The cross bar of a pool robot's handle is a grip and also a float. It consists of two shells; this is the upper one.

Datum: the bar's middle, and the handle's pivot axis. The joint's outline, sideways: distance from the pivot, is
- 0 mm: 252 to 289; 52: 251 to 289;
- 75: 240 to 289; 110: 208 to 288;
- 203: 205 to 287; 210: 211 to 281.

Neighbours:
- The lower shell has a closed welding ridge, which follows its edge and crosses the bar 179 mm to either side of the middle, and a tongue, 1.5 mm high, from 1.4 to 2.6 mm inside the outline.
- At each end an arm's stub, 32 x 14 mm, reaches in to 184 mm, centred 246 mm from the pivot. A 3.5 mm screw from above crosses it at 195 mm.

Needs:
- at least 0.4 litres of trapped air in this shell;
- a hand closes round the middle;
- 270 N of lift at the middle, shared with the lower shell;
- sun, chlorine; 12,000 a year.

ASA keeps its strength and colour in the sun and welds well to a lower shell of the same plastic. The shell is injection moulded with walls of 2.6 mm.

The grip is 18 mm high here, so 36 mm with its partner, and has 10 mm chamfers for the hand. Toward the ends the shell grows to 34 mm, where most of the air is. In the grip, half the load gives 67.5 × 195 / 1,130 = 12 MPa.

The stubs' openings can't be sealed simply. Two bulkheads at 179 mm therefore shut off the middle, which holds about 0.46 litres, and the ends may flood. Notches in their edges let that water out again. The weld runs round the chamber and across the bulkheads in one closed line.

A rebate, 1.6 mm deep, along the inside of the edge takes the lower shell's tongue and locates the two before welding.

Over each stub a boss with crossed ribs bears on the arm, and an 8.2 mm recess sinks the screw's head. Its root corners are rounded by 0.8 mm, since this shell's share of the lift passes there.

CAD program (build123d, mm):

```python
"""Float top."""

import functools
import math
from build123d import *

SIDES = (1, -1)
UP = (0, 0, 1)
DOWN = (0, 0, -1)
DRAFT = 0.6  # the least draft of a moulded face, in degrees
SLOPE = math.tan(math.radians(DRAFT))
THIN_CORNER_R = 1.2
ROOT_R = 0.8
MEDIUM_PILOT = 2.8
MEDIUM_CLEAR = 4.2
MEDIUM_BOSS = 8
ARM_L = 258
STUB_AT = 246
STUB_W = 32
STUB_H = 14
FLOAT_SCREW_X = 195
FLOAT_ROWS = [(0, 252, 289, 18), (52, 251, 289, 18), (75, 240, 289, 22), (110, 208, 288, 32), (203, 205, 287, 34), (210, 211, 281, 28)]  # x, inner edge, outer edge, half thickness
FLOAT_WALL, FLOAT_CHAMFER, FLOAT_BULKHEAD_X = 2.6, 10, 179
WELD_AT, WELD_W, WELD_H = 0.6, 0.7, 0.4  # the energy director, in from the float's edge


def facing(at, way):
    """A work plane whose x lies level."""
    return Plane(at, x_dir=(0, 1, 0) if abs(way[0]) > 0.9 else (1, 0, 0), z_dir=way)


def peg(at, way, d, length, draft=DRAFT, mode=Mode.ADD):
    """A round boss that starts d across and narrows by its draft."""
    with Locations(facing(at, way)):
        foot = (Align.CENTER, Align.CENTER, Align.MIN)
        if draft:
            Cone(d / 2, d / 2 - length * math.tan(math.radians(draft)), length, align=foot, mode=mode)
        else:
            Cylinder(d / 2, length, align=foot, mode=mode)


def hole(at, way, d, length, draft=0):
    peg(at, way, d, length, draft, Mode.SUBTRACT)


def pilot(at, way, d, length):
    """The tapered hole in which a screw forms its thread; it is d across some 6 deep."""
    hole(at, way, d + 12 * SLOPE, length, DRAFT)


def drafted(outline, at, way, length, angle=DRAFT, mode=Mode.ADD):
    """An outline set down at a point and drawn out along way; it narrows by its draft."""
    with BuildPart() as feature:
        extrude(outline, length, dir=UP)
        if angle:
            draft(feature.faces().sort_by(Axis.Z)[1:-1], Plane.XY, angle)
    add(feature.part.moved(Location(facing(at, way))), mode=mode)


def pad(at, way, w, h, length, r=0, draft=DRAFT, mode=Mode.ADD):
    """A rib or block, w by h with corners r, that narrows by its draft."""
    with BuildSketch() as outline:
        RectangleRounded(w, h, r) if r else Rectangle(w, h)
    drafted(outline.sketch, at, way, length, draft, mode)


def inside_corners(part, where=lambda middle: True):
    """The sharp inside edges of the piece being built, chosen by where their middle lies."""
    sides = {}
    for face in part.faces():
        for edge in face.edges():
            sides.setdefault(edge, []).append((edge, face))
    corners = ShapeList()
    for (edge, first), (_, second) in (pair for pair in sides.values() if len(pair) == 2):
        if where(middle := edge @ 0.5) and first.normal_at(middle).cross(second.normal_at(middle)).dot(edge % 0.5) < -0.5:
            corners.append(edge)
    return corners


def float_rows(inset):
    """The float's rows from end to end, moved in by a wall."""
    half = []
    for k, (x, inner, outer, high) in enumerate(FLOAT_ROWS):
        before, after = FLOAT_ROWS[max(k - 1, 0)], FLOAT_ROWS[min(k + 1, len(FLOAT_ROWS) - 1)]
        steep = max(abs(b[1] - a[1]) / (b[0] - a[0]) for a, b in ((before, FLOAT_ROWS[k]), (FLOAT_ROWS[k], after)) if b[0] > a[0])
        last = k == len(FLOAT_ROWS) - 1
        half.append((x - inset * (1 if last else 0.35 if after is FLOAT_ROWS[-1] else 0), inner + inset * (0.35 if last else min(math.hypot(1, steep), 1.2)), outer - inset * (0.35 if last else 1), high - inset * (0.35 if last else 1)))
    return [(-x, *rest) for x, *rest in reversed(half[1:])] + half


def float_plan(z, inset):
    rows = float_rows(inset)
    with BuildSketch(Plane.XY.offset(z)) as plan:
        Polygon(*[(x, inner) for x, inner, _, _ in rows], *[(x, outer) for x, _, outer, _ in reversed(rows)], align=None)
    return plan.sketch


@functools.cache
def float_body(inset=0.0, radius=0):
    """The upper half of the float as one solid, or the room inside it with its corners rounded."""
    rows, lean = float_rows(inset), math.tan(math.radians(3))
    with BuildPart() as part:
        for row in rows:
            x, inner, outer, high = row
            tilt = math.copysign(lean, x) if row in (rows[0], rows[-1]) else 0
            with BuildSketch(Plane((x, 0, 0), x_dir=(0, 1, 0), z_dir=(1, 0, tilt))) as section:
                Polygon((inner, 0), (outer, 0), (outer - high * lean, high), (inner + high * lean, high), align=None)
                chamfer(section.vertices().group_by(Axis.Y)[-1], FLOAT_CHAMFER - 0.6 * inset)
                if radius:
                    fillet(section.vertices().sort_by(Axis.Y)[2:], 2 * radius)
        loft(ruled=True)
        if radius:
            fillet(part.edges().filter_by(lambda e: e.center().Z > 1 and e.bounding_box().size.X < 2 and abs(e.center().X) > FLOAT_SCREW_X), radius)
    return part.part


def float_mouth(s):
    """The opening for an arm's stub."""
    with BuildPart() as part:
        pad((s * (FLOAT_ROWS[-1][0] - 1), STUB_AT, -2), UP, 12, STUB_W + 1.6, STUB_H / 2 + 2.3, draft=3)
    return part.part


def float_vent(s):
    """Notches by which an end floods and drains."""
    with BuildPart() as part:
        for y in FLOAT_ROWS[-2][1:3]:
            pad((s * (FLOAT_BULKHEAD_X + FLOAT_SCREW_X) / 2, y, -1), UP, 3, 9, 1.8, draft=3)
    return part.part


def chamber_plan(z, inset):
    """The air chamber's outline; at the weld's inset it runs along the middle of the bulkheads."""
    with BuildSketch(Plane.XY.offset(z)) as plan:
        add(float_plan(0, inset))
        Rectangle(2 * (FLOAT_BULKHEAD_X + WELD_AT - inset), 4 * ARM_L, mode=Mode.INTERSECT)
    return plan.sketch


def float_step(outer, inner, clear):
    """The band of the step joint, which stops short of the bulkheads."""
    with BuildSketch() as band:
        add(float_plan(0, outer))
        add(float_plan(0, inner), mode=Mode.SUBTRACT)
        Rectangle(2 * (FLOAT_BULKHEAD_X - clear), 4 * ARM_L, mode=Mode.INTERSECT)
    return band.sketch


def float_root(p):
    """Where the screw's boss and its crossed ribs meet each other and the wall."""
    x, y = abs(abs(p.X) - FLOAT_SCREW_X), abs(p.Y - STUB_AT)
    return p.Z > STUB_H / 2 + 1 and abs(p.X) > FLOAT_BULKHEAD_X and (min(x, y) < 2 or max(x, y) < 7)


def float_half(upper):
    """Two bulkheads shut the air in; beyond them the ends take the arms' stubs."""
    top = max(high for *_, high in FLOAT_ROWS) + 1
    with BuildPart() as bulkheads:
        for s in SIDES:
            pad((s * FLOAT_BULKHEAD_X, STUB_AT, top), DOWN, 2.7, 100, top)
        add(float_body(FLOAT_WALL / 2), mode=Mode.INTERSECT)
    with BuildPart() as fittings:
        for s in SIDES:
            peg((s * FLOAT_SCREW_X, STUB_AT, top), DOWN, 12.4 if upper else MEDIUM_BOSS + 0.4, top - STUB_H / 2)
            # Crossed ribs brace the boss and seat the stub
            pad((s * FLOAT_SCREW_X, STUB_AT, top), DOWN, 2.2, 100, top - STUB_H / 2)
            pad((s * FLOAT_SCREW_X, STUB_AT, top), DOWN, 2 * (FLOAT_SCREW_X - FLOAT_BULKHEAD_X), 2.2, top - STUB_H / 2 - 0.3)
        add(float_body(FLOAT_WALL / 2), mode=Mode.INTERSECT)
    with BuildPart() as director:
        for s, mode in zip(SIDES, (Mode.ADD, Mode.SUBTRACT)):
            loft([chamber_plan(0, WELD_AT - s * WELD_W / 2), chamber_plan(-WELD_H, WELD_AT - s * 0.1)], mode=mode)
    with BuildPart() as part:
        add(float_body())
        add(float_body(FLOAT_WALL, THIN_CORNER_R), mode=Mode.SUBTRACT)
        add(bulkheads.part)
        fillet(inside_corners(part, lambda p: abs(abs(p.X) - FLOAT_BULKHEAD_X) < FLOAT_WALL), THIN_CORNER_R)
        add(fittings.part)
        fillet(inside_corners(part, float_root), ROOT_R)
        # A step joint locates the halves. The energy director, drawn as moulded, runs unbroken round the chamber
        if upper:
            extrude(float_step(FLOAT_WALL / 2 - 0.1, FLOAT_WALL + 0.2, 3), 1.6, dir=UP, mode=Mode.SUBTRACT)
        else:
            extrude(float_step(FLOAT_WALL / 2 + 0.1, FLOAT_WALL, 4), 1.5, dir=DOWN)
            add(director.part)
        for s in SIDES:
            add([float_mouth(s), float_vent(s)], mode=Mode.SUBTRACT)
            if upper:
                hole((s * FLOAT_SCREW_X, STUB_AT, top), DOWN, 8.2, top - STUB_H / 2 - 2.5, DRAFT)
                hole((s * FLOAT_SCREW_X, STUB_AT, 0), UP, MEDIUM_CLEAR, 12)
            else:
                pilot((s * FLOAT_SCREW_X, STUB_AT, STUB_H / 2), UP, MEDIUM_PILOT, top - STUB_H / 2 - 5)
    return part.part


@functools.cache
def make_float_top():
    return float_half(True)


result = make_float_top()
```
